- A hollow pivot on which a robot's cable-carrying link turns; the leads pass through it.
- Datum: the flat face of the aluminium housing that it is fixed to; heights run outward.
- Housing: Ø70 H7 recess, 2 mm deep, round a Ø38 cable hole.
- Bearing 6813 (65 x 85 x 10), inner ring from 5 to 15 mm. It must be held both ways and pressed on before the journal is fitted.
- Eight Ø4.5 leads and an earth wire pass through, round the Ø28 core of a cable guide and on either side of its two 10 mm ribs, which reach out to Ø39.5.
- The guide's flange, Ø60 and 3 mm thick, must lie flush in the outer end, on two M3 screws on Ø50.5.
- Leads wind just beyond; nothing may stand above 20 mm.
- Load: at most about 340 N across the axis, no torque.
- 600 a year.

340 N is little for a 65 mm pivot; the leads and the bearing's fit set the sizes. I turn it from C45, which grinds well, and blacken it.

The bore is Ø40, to let the leads by on both sides of the guide. A Ø70 collar, 7 mm long, enters the housing by 2 and holds the bearing 5 mm off its face. Bearing seat, pilot and snap ring groove are turned in one chucking, and the seat is then ground to k5 for a light press. The snap ring beyond the bearing has 2.85 mm of steel behind its groove.

The journal ends at 19.5 mm. Its outer end has a recess Ø60.5 and 3 mm deep for the guide's flange, with the two M3 threads in its floor.

Four M4 screws on Ø51 hold the journal. Their heads are sunk 7.2 mm from the end, which puts them 0.2 mm under the recess floor, so the guide's flange lies flat over them.

CAD program (FreeCAD, mm):

```python
"""Link journal. z = 0 is its inner end, on the floor of the housing's recess, 2 mm below the housing's face; z runs outward."""

import math

import FreeCAD as App
import Part
from FreeCAD import Vector

slip = 0.04  # a pilot's diameter under its H7 bore
lead = 0.5
drill_point = 140


def ring(d, count, start=0.0):
    """Spots at even steps on a circle."""
    return [polar(d / 2, start + 360 * k / count) for k in range(count)]


def polar(r, angle):
    return (r * math.cos(math.radians(angle)), r * math.sin(math.radians(angle)))


# bearing 6813
seat, width = 65, 10
collar, collar_length = 70, 7
bore = 40
circle, clear, counterbore, sunk = 51, 4.5, 8, 7.2  # M4 screws
clip_thickness, clip_groove = 1.5, 63.8
tip = 3
clip_play = 0.15
seat_tight = 0.01
spool_flange = 60
spool_recess = 3
spool_play = 0.5
spool_spots, spool_screw, spool_pitch = ring(50.5, 2), 3, 0.5
thread_depth = 6.5
runout = 3  # pitches that the drill goes deeper

journal_length = collar_length + width + clip_thickness + tip


def chamfered(corners):
    """The corners with each negative third number worked out as a chamfer of that size."""
    out = []
    for before, c, after in zip(corners[-1:] + corners[:-1], corners, corners[1:] + corners[:1]):
        point = Vector(c[0], 0, c[1])
        if len(c) > 2:
            for n in (before, after):
                out.append(point - (Vector(n[0], 0, n[1]) - point).normalize() * c[2])
        else:
            out.append(point)
    return out


def spun(profile):
    """A profile (radius, height) revolved about the z axis."""
    points = chamfered(profile)
    face = Part.Face(Part.makePolygon(points + points[:1]))
    return face.revolve(Vector(0, 0, 0), Vector(0, 0, 1), 360)


def holes(at, spots, *steps):
    """Drills down from z = at, with steps (radius, depth) and a pointed end."""
    walls, top = [], 0
    for r, z in steps:
        walls += [(r, -top), (r, -z)]
        top = z
    shape = spun([(0, 0), *walls, (0, -z - r / math.tan(math.radians(drill_point / 2)))])
    return [shape.translated(Vector(x, y, at)) for x, y in spots]


groove = collar_length + width
groove_end = groove + clip_thickness + clip_play
collar_r = (collar - slip) / 2
seat_r = (seat + seat_tight) / 2
recess = (spool_flange + spool_play) / 2
spool_seat = journal_length - spool_recess

profile = [
    (collar_r, 0, -lead),
    (collar_r, collar_length),
    (seat_r, collar_length),
    (seat_r, groove),
    (clip_groove / 2, groove),
    (clip_groove / 2, groove_end),
    (seat_r, groove_end),
    (seat_r, journal_length, -lead),
    (recess, journal_length, -lead),
    (recess, spool_seat),
    (bore / 2, spool_seat, -lead),
    (bore / 2, 0, -1),
]

journal_holes = holes(journal_length, ring(circle, 4, 45),
                      (counterbore / 2, sunk), (clear / 2, journal_length + 1))
spool_threads = holes(spool_seat, spool_spots,
                      (spool_screw / 2, thread_depth),
                      ((spool_screw - spool_pitch) / 2, thread_depth + runout * spool_pitch))

part = spun(profile)
for cutter in journal_holes + spool_threads:
    part = part.cut(cutter)

result = part
Part.show(result)
```
